Wipes and oils a guide rod ahead of a carriage's rollers. Datum: the rod's axis; "out" means away from the rail.

- The rod is 12 mm across. The rail hides it up to 3.25 mm out from its axis; the rest is exposed.
- The wiper slides outward and inward in a pocket 14 mm high and 5.2 mm thick, measured along the rod.
- A spring, 4.8 mm across, presses on its back with about 3.4 N and can follow 2 mm of wear.
- Oil drips on it from above through a 2 mm hole, 12.25 mm out. That must still work when it is worn.
- Dust and fine swarf; up to 500 mm/s.
- 800 a year, and spares.

It has to hold oil, give way to grit and be cheap to replace, so it is a piece of felt cut on a steel-rule die and soaked in oil before fitting. A flat outline with no holes suits the die.

At 13.8 mm high and 5 mm thick it has 0.2 mm of play in the pocket, enough for a light spring to move it. The front has a 12 mm round hollow that fits the rod and wipes nearly 100° of it, out of the 114° that the rail leaves exposed. The front edge starts 3.75 mm out, so it clears the rail by 0.5 mm when new; once worn further, its edges rub on the rail as well.

The back lies 15.25 mm out. After 2 mm of wear it has moved in to 13.25 mm, which is just the outer edge of the oil hole, so the drip still lands on felt. Corners are rounded by 0.5 mm.

The part in FreeCAD (millimetres):

```python
"""Felt wiper. The rod's axis is the z axis."""

import FreeCAD as App
import Part
from FreeCAD import Vector

DIE_R = 0.5  # radius of the outline's corners
ROLLER_Y = 58.5
ROLLER_REACH = 21.75
ROD_D = 12
ROD_Y = ROLLER_Y - ROLLER_REACH
FELT_H = 13.8
FELT_T = 5
FELT_FRONT = 40.5
FELT_BACK = 52

felt = Part.makeBox(FELT_BACK - FELT_FRONT, FELT_H, FELT_T, Vector(FELT_FRONT - ROD_Y, -FELT_H / 2, 0))
rod = Part.makeCylinder(ROD_D / 2, FELT_T + 2, Vector(0, 0, -1))
rod.rotate(Vector(0, 0, 0), Vector(0, 0, 1), 180)  # keeps the cylinder's seam out of the felt
felt = felt.cut(rod)

upright = [e for e in felt.Edges if e.BoundBox.ZLength > FELT_T / 2]
felt = felt.makeFillet(DIE_R, upright)

result = felt
Part.show(result)
```
